The door of a battery cabinet has two uprights and two short rails. This sheet fills the frame between them, and must let the cabinet breathe without fans.

- Uprights: inner walls 426 apart, ending 22 behind the rails' front face.
- Rails: 1880 apart, welded to the same uprights.
- Behind the door, the batteries' grips come to within 25 of the rails' front face.
- About 200 W of heat and some charging gas must pass by convection. Nothing 12 across may get through.
- The door weighs about 12 kg, its middle lies 276 from the hinge axis, and this sheet must keep it square.
- The door's frame is welded. Indoors; 1,000 a year.

A perforated sheet does both jobs: it passes air and works as a shear panel. I choose 1.2 mm DC01 with square holes of 8 at a pitch of 10, which is 64% open and stops anything 12 across. There are 41 × 186 holes, 7,626 in all, punched in clusters.

Both long edges fold back by 19. These flanges lie flat against the uprights for welding and stiffen the sheet over its 1880. The front face sits 3 behind that of the rails, so the flanges end flush with the uprights' walls and clear of the grips.

The hole field is 410 wide. That leaves a plain strip of nearly 5 mm between the outer holes and the start of each bend, which has an inside radius of 3, so the fold does not pull the holes out of shape.

The part in FreeCAD (millimetres):

```python
"""Door mesh, lying on its front face: that is z = 0, with the sheet's middle at the origin.

x runs across the door and y along its height; the flanges rise toward the batteries.
"""

import math

import FreeCAD as App
import Part
from FreeCAD import Vector

SKIN_T = 1.2
SKIN_R = 3  # inside radius of the two long folds
DOOR_Z0 = 93
DOOR_Z1 = 2019
DOOR_H = DOOR_Z1 - DOOR_Z0
STILE_IN = 213
STILE_WALL = -411
RAIL_H = 23
MESH_Y, MESH_L = -430, DOOR_H - 2 * RAIL_H
MESH_HOLE, MESH_PITCH = 8, 10  # square perforation Qg 8-10, DIN 24041, 64% open
MESH_COUNT, MESH_BAND = (41, 186), 2  # holes across and up; rows in the pattern's repeat


def grid(us, vs):
    return [(u, v) for v in vs for u in us]


def spaced(pitch, count, middle=0):
    return [middle + (k - (count - 1) / 2) * pitch for k in range(count)]


def block(w, l, z0, z1, middle=(0, 0)):
    """Box centred on middle in x and y, from z0 to z1."""
    return Part.makeBox(w, l, z1 - z0, Vector(middle[0] - w / 2, middle[1] - l / 2, z0))


def channel(y, w, h, t, r):
    """Section of a bent sheet channel at y, open to the top; r is the inside radius."""
    x = w / 2
    bend = r + t
    flat = x - bend
    d = math.sqrt(0.5)

    def line(a, b):
        return Part.LineSegment(Vector(a[0], y, a[1]), Vector(b[0], y, b[1])).toShape()

    def fold(a, b, side, radius):
        middle = Vector(side * (flat + radius * d), y, bend - radius * d)
        return Part.Arc(Vector(a[0], y, a[1]), middle, Vector(b[0], y, b[1])).toShape()

    return Part.Face(Part.Wire([
        line((-x, h), (-x, bend)),
        fold((-x, bend), (-flat, 0), -1, bend),
        line((-flat, 0), (flat, 0)),
        fold((flat, 0), (x, bend), 1, bend),
        line((x, bend), (x, h)),
        line((x, h), (x - t, h)),
        line((x - t, h), (x - t, bend)),
        fold((x - t, bend), (flat, t), 1, r),
        line((flat, t), (-flat, t)),
        fold((-flat, t), (t - x, bend), -1, r),
        line((t - x, bend), (t - x, h)),
        line((t - x, h), (-x, h)),
    ]))


def door_skin():
    """The door's sheet before it is perforated; its two flanges lie against the stiles."""
    section = channel(-MESH_L / 2, 2 * STILE_IN, STILE_WALL - MESH_Y, SKIN_T, SKIN_R)
    return section.extrude(Vector(0, MESH_L, 0))


across, rows = MESH_COUNT
middles = grid(spaced(MESH_PITCH, across), spaced(MESH_PITCH, MESH_BAND))
holes = [block(MESH_HOLE, MESH_HOLE, -SKIN_T, 2 * SKIN_T, middle) for middle in middles]
band = block(across * MESH_PITCH, MESH_BAND * MESH_PITCH, 0, SKIN_T).cut(holes)

window = block(across * MESH_PITCH, rows * MESH_PITCH, -SKIN_T, SKIN_T)
bands = [band.translated(Vector(0, y, 0)) for y in spaced(MESH_BAND * MESH_PITCH, rows // MESH_BAND)]

result = door_skin().cut(window).multiFuse(bands)
Part.show(result)
```
